Please design the rear lid of a breaker's electronic trip unit; it also carries the unit.

Datum: the middle of the unit's case, at its open rim; x to the right, z up, seen from the front. The case is 105 × 63 mm outside, with 2 mm walls. The board lies 10 mm inside the rim, with screw points at x −24.5 and 33.5, z ±23.5; 2.9 mm screws enter from behind and reach the case.

Two posts of the breaker's frame, 12 mm across, end 47 mm behind the rim at (−57.5, −19.5) and (58.5, −15.5). They take 3.5 mm screws, driven from the front.

Five plugs enter the board from behind: four at x −44.5 and −36.5, z 0 and −9, one at (−43.5, 22). Their pins lie up to 1.25 mm from the middle in each of the four, and in a row along x, 2.5 mm to each side, in the fifth. Fingers must reach their latches, which need 5 mm: below the pins of the two plugs at z −9, above those of the others. Leads loop in the space behind. Expect a thumb's push on the front. Self-extinguishing; 10,000 a year.

One moulding in flame-retardant polycarbonate does the work of lid and bracket. It is a 2 mm plate with a 1.2 mm lip that centres it in the case with 0.2 mm of play.

Two legs, 11.5 mm across and 45 mm long, reach the posts. They are hollow, to keep the wall even and to let the screw and driver in from the front; a 2.5 mm floor takes the screw's head. The screws have to pass beside the case, so the plate has an ear round each leg. A rib, 1.5 × 3 mm, stiffens the plate between the plugs and the right leg.

Four bosses, 10 mm long, bear on the board, and the long screws pass through them.

The board lies too deep for fingers to work the plugs from the plate's level. So a well, 17 × 55 mm and 6.5 mm deep, is sunk into the lid. Its floor has one window for the four plugs and one for the fifth, each reaching 5 mm past the pins where the latches are. Legs, bosses and well taper away from the parting face at the rim.

CAD program (CadQuery, mm):

```python
"""Trip unit back. Lid of the trip unit, with a well for the plugs, on two hollow legs that are screwed to the middle frame.
The origin is the breaker's: the brief's datum lies at (-15.5, -155, 197.5), and y runs to the rear."""

from math import radians, tan
import cadquery as cq


def about(middle, width):
    return middle - width / 2, middle + width / 2


def wider(span, more):
    return span[0] - more, span[1] + more


DRAFT, ROUND_DRAFT, SHUT_DRAFT = 0.5, 1, 3  # of walls, of short bosses, and where steel shuts on steel
RUN = 0.1
TIGHT = 0.02
GAP = 0.2  # play between mouldings
COVER_CLEAR = 4.0
UNIT_CLEAR = 3.2
ROOT_R = 1
SMALL_ROOT_R = 0.5
POST_Y = -108
EDGE_BREAK = 0.3
WALL = 2.5
UNIT_X, UNIT_Z, UNIT_BACK_Y, UNIT_WALL, UNIT_CORNER = (-68, 37), (166, 229), -153, 2, 2
UNIT_LIP_T, UNIT_RIB, UNIT_BOSS_D = 1.2, (1.5, 3), (6, 6.4)  # the bosses in front of the board and behind it
UNIT_LEGS, LEG_D, LEG_BORE = ((-73, 178), (43, 182)), 11.5, 8.1
BOARD_Y = -165
BOARD_HOLES = ((-40, 174), (-40, 221), (18, 174), (18, 221))
HEADER_X, HEADER_Z, SUPPLY_HEADER = (-60, -52), (188.5, 197.5), (-59, 219.5)
PLUG_WELL_X, PLUG_WELL_Z, PLUG_WELL_Y, PLUG_WELL_WALL = (-64, -47), (170, 225), -159.5, 1.5  # sunk into the lid, so that fingers reach the plugs' latches
HEADER_PITCH, HEADER_ROOM, LATCH_ROOM = 2.5, 2.25, 5  # a window's edge stands so far from the nearest pin, and so far on the latch's side


def facing(y):
    """The (x, z) plane at y; it faces the operator."""
    return cq.Workplane("XZ", origin=(0, y, 0))


def block(xs, ys, zs, r, draft=DRAFT):
    """A pad with corners of radius r that draws along y, from the first y to the second."""
    face = cq.Sketch().rect(xs[1] - xs[0], zs[1] - zs[0]).vertices().fillet(r)
    middle = (sum(xs) / 2, ys[0], sum(zs) / 2)
    return cq.Workplane("XZ", origin=middle).placeSketch(face).extrude(ys[0] - ys[1], taper=draft)


def bosses(points, d, ys, draft=ROUND_DRAFT):
    """Round bosses that draw along y, at points (x, z)."""
    length = abs(ys[1] - ys[0])
    way = cq.Vector(0, 0, 1 if ys[1] < ys[0] else -1)
    cone = cq.Solid.makeCone(d / 2, d / 2 - length * tan(radians(draft)), length, cq.Vector(0, 0, 0), way)
    return facing(ys[0]).pushPoints(points).eachpoint(lambda loc: cone.moved(loc), True)


def round_edges(body, xs, y, zs, r):
    """Rounds the edges that lie at y, within a rectangle."""
    (x0, x1), (z0, z1) = wider(xs, RUN), wider(zs, RUN)
    return body.edges(cq.selectors.BoxSelector((x0, y - RUN, z0), (x1, y + RUN, z1))).fillet(r)


def rooted_bosses(body, points, d, ys, r=SMALL_ROOT_R, draft=ROUND_DRAFT):
    """Adds round bosses with a radius where they stand on their wall."""
    return (
        body.union(bosses(points, d, ys, draft))
        .edges()
        .filter(
            lambda e: e.geomType() == "CIRCLE"
            and abs(e.radius() - d / 2) < TIGHT / 2
            and abs(e.Center().y - ys[0]) < TIGHT
        )
        .fillet(r)
    )


rim = UNIT_BACK_Y - UNIT_WALL
(left, left_z), (right, right_z) = UNIT_LEGS
floor, beside_pins = (PLUG_WELL_Y, PLUG_WELL_Y - PLUG_WELL_WALL), HEADER_PITCH / 2 + HEADER_ROOM

# plate, with an ear under each leg
(x0, x1), (z0, z1) = UNIT_X, UNIT_Z
ear_r = LEG_D / 2 + ROOT_R
back = (
    facing(rim)
    .moveTo(x0 + UNIT_CORNER, z0)
    .lineTo(x1 - UNIT_CORNER, z0)
    .tangentArcPoint((x1, z0 + UNIT_CORNER), relative=False)
    .lineTo(x1, right_z - ear_r - ROOT_R)
    .tangentArcPoint((x1 + ROOT_R, right_z - ear_r), relative=False)
    .lineTo(right, right_z - ear_r)
    .tangentArcPoint((right, right_z + ear_r), relative=False)
    .lineTo(x1 + ROOT_R, right_z + ear_r)
    .tangentArcPoint((x1, right_z + ear_r + ROOT_R), relative=False)
    .lineTo(x1, z1 - UNIT_CORNER)
    .tangentArcPoint((x1 - UNIT_CORNER, z1), relative=False)
    .lineTo(x0 + UNIT_CORNER, z1)
    .tangentArcPoint((x0, z1 - UNIT_CORNER), relative=False)
    .lineTo(x0, left_z + ear_r + ROOT_R)
    .tangentArcPoint((x0 - ROOT_R, left_z + ear_r), relative=False)
    .lineTo(left, left_z + ear_r)
    .tangentArcPoint((left, left_z - ear_r), relative=False)
    .lineTo(x0 - ROOT_R, left_z - ear_r)
    .tangentArcPoint((x0, left_z - ear_r - ROOT_R), relative=False)
    .lineTo(x0, z0 + UNIT_CORNER)
    .tangentArcPoint((x0 + UNIT_CORNER, z0), relative=False)
    .close()
    .extrude(rim - UNIT_BACK_Y, taper=DRAFT)
)

# legs and the rib between them
back = rooted_bosses(back, UNIT_LEGS, LEG_D, (UNIT_BACK_Y, POST_Y), ROOT_R - GAP, DRAFT)
rib_x, rib_z = (PLUG_WELL_X[1] + UNIT_WALL, right - LEG_D), about((left_z + right_z) / 2, UNIT_RIB[0])
back = back.union(block(rib_x, (UNIT_BACK_Y, UNIT_BACK_Y + UNIT_RIB[1]), rib_z, SMALL_ROOT_R))
back = round_edges(back, rib_x, UNIT_BACK_Y, rib_z, SMALL_ROOT_R)

# lip
lip_x, lip_z = [wider(span, -UNIT_WALL - GAP) for span in (UNIT_X, UNIT_Z)]
inner_x, inner_z = [wider(span, -UNIT_LIP_T) for span in (lip_x, lip_z)]
lip_y = (rim, rim - UNIT_WALL)
lip = block(lip_x, lip_y, lip_z, UNIT_CORNER, draft=0).cut(
    block(inner_x, lip_y, inner_z, UNIT_CORNER - UNIT_LIP_T, draft=0)
)
back = round_edges(back.union(lip), inner_x, rim, inner_z, SMALL_ROOT_R)

# bores of the legs
back = back.cut(bosses(UNIT_LEGS, LEG_BORE, (rim, POST_Y - WALL), DRAFT))
back = back.cut(facing(POST_Y - WALL).pushPoints(UNIT_LEGS).circle(COVER_CLEAR / 2).extrude(-WALL))

# bosses for the board
back = rooted_bosses(back, BOARD_HOLES, UNIT_BOSS_D[1], (rim, BOARD_Y))
back = back.cut(bosses(BOARD_HOLES, UNIT_CLEAR + GAP, (BOARD_Y, UNIT_BACK_Y), DRAFT))

# well for the plugs
well_x, well_z = wider(PLUG_WELL_X, PLUG_WELL_WALL), wider(PLUG_WELL_Z, PLUG_WELL_WALL)
back = back.union(block(well_x, (rim, floor[1]), well_z, UNIT_CORNER))
back = round_edges(back, well_x, floor[1], well_z, SMALL_ROOT_R)
core = block(PLUG_WELL_X, (UNIT_BACK_Y, PLUG_WELL_Y), PLUG_WELL_Z, ROOT_R)
back = back.cut(core.faces("<Y").edges().fillet(EDGE_BREAK))

# windows for the headers
back = back.cut(
    block(wider(HEADER_X, beside_pins), floor, wider(HEADER_Z, HEADER_PITCH / 2 + LATCH_ROOM), ROOT_R, SHUT_DRAFT)
)
x, z = SUPPLY_HEADER
back = back.cut(
    block(about(x, 2 * (HEADER_PITCH + HEADER_ROOM)), floor, (z - HEADER_ROOM, z + LATCH_ROOM), ROOT_R, SHUT_DRAFT)
)

result = back
```
